- Outer power contact in the threaded end of a camera handle; a sprung pin in the mating arm presses on it, 5.75 mm off the axis.
- Datum: axis, depths from the insulator's outer face.
- Seat in the insulator: annular groove Ø14.1 outside, Ø8.9 inside, 1.0 deep. The contact surface must lie 0.5 below the face.
- A slot through the 3.5 thick insulator, 2.4 wide, between 3.1 and 4.6 from the axis, leads to the wiring side.
- Behind the insulator is a metal bore of Ø10, which nothing live may touch.
- A 28 AWG lead is soldered on once the contact sits in the insulator, before the two are bonded into the metal end, so the joint must stand clear of the insulator.
- 2 A at up to 17 V; outdoor air, frequent mating.
- Two per handle: 6,000 a year.

At 6,000 a year a flat ring with a bent tag suits stamping. It is blanked from 0.5 mm C260 brass, which bends well, and gilt over nickel, so that the surface stays conductive in damp air.

The ring is 14 mm outside and 9 mm inside. That gives a track 2.5 mm wide, centred under the sprung pin. With 0.5 mm thickness in the 1.0 mm groove, its face lies at the depth asked.

A 2 mm wide tag bends down from the bore, with an inside radius of one thickness. It ends 6.5 mm below the contact face, so 3.5 mm stands out behind the insulator for soldering. It stays about 1 mm clear of the metal bore. At its 0.8 mm lead hole 1.2 × 0.5 mm of brass remains: 2 A / 0.6 mm² = 3.3 A/mm².

The part in CadQuery (millimetres):

```python
"""Ring contact. A solder tag is bent down from its bore.
z = 0 is the contact face, 0.5 below the insulator's outer face; the tag points to -z."""

import cadquery as cq

TAIL_L = 6.5
RING_D, RING_BORE, RING_T, RING_TAG_X, RING_TAG_W, RING_TAG_HOLE = 14, 9, 0.5, 4.3, 2, 0.8

t, x = RING_T, RING_TAG_X - 1.5 * RING_T

ring = cq.Workplane("XY").circle(RING_D / 2).circle(RING_BORE / 2).extrude(-t)

tag = (
    cq.Workplane("XZ")
    .moveTo(RING_BORE / 2 + t, 0)
    .lineTo(RING_TAG_X, 0)
    .tangentArcPoint((x - t / 2, -2 * t), relative=False)
    .lineTo(x - t / 2, -TAIL_L)
    .lineTo(x + t / 2, -TAIL_L)
    .lineTo(x + t / 2, -2 * t)
    .tangentArcPoint((RING_TAG_X, -t), relative=False)
    .lineTo(RING_BORE / 2 + t, -t)
    .close()
    .extrude(RING_TAG_W / 2, both=True)
)

tag_hole = (
    cq.Workplane("YZ", origin=(x, 0, RING_TAG_W / 2 - TAIL_L))
    .circle(RING_TAG_HOLE / 2)
    .extrude(t, both=True)
)

result = ring.union(tag).cut(tag_hole)
```
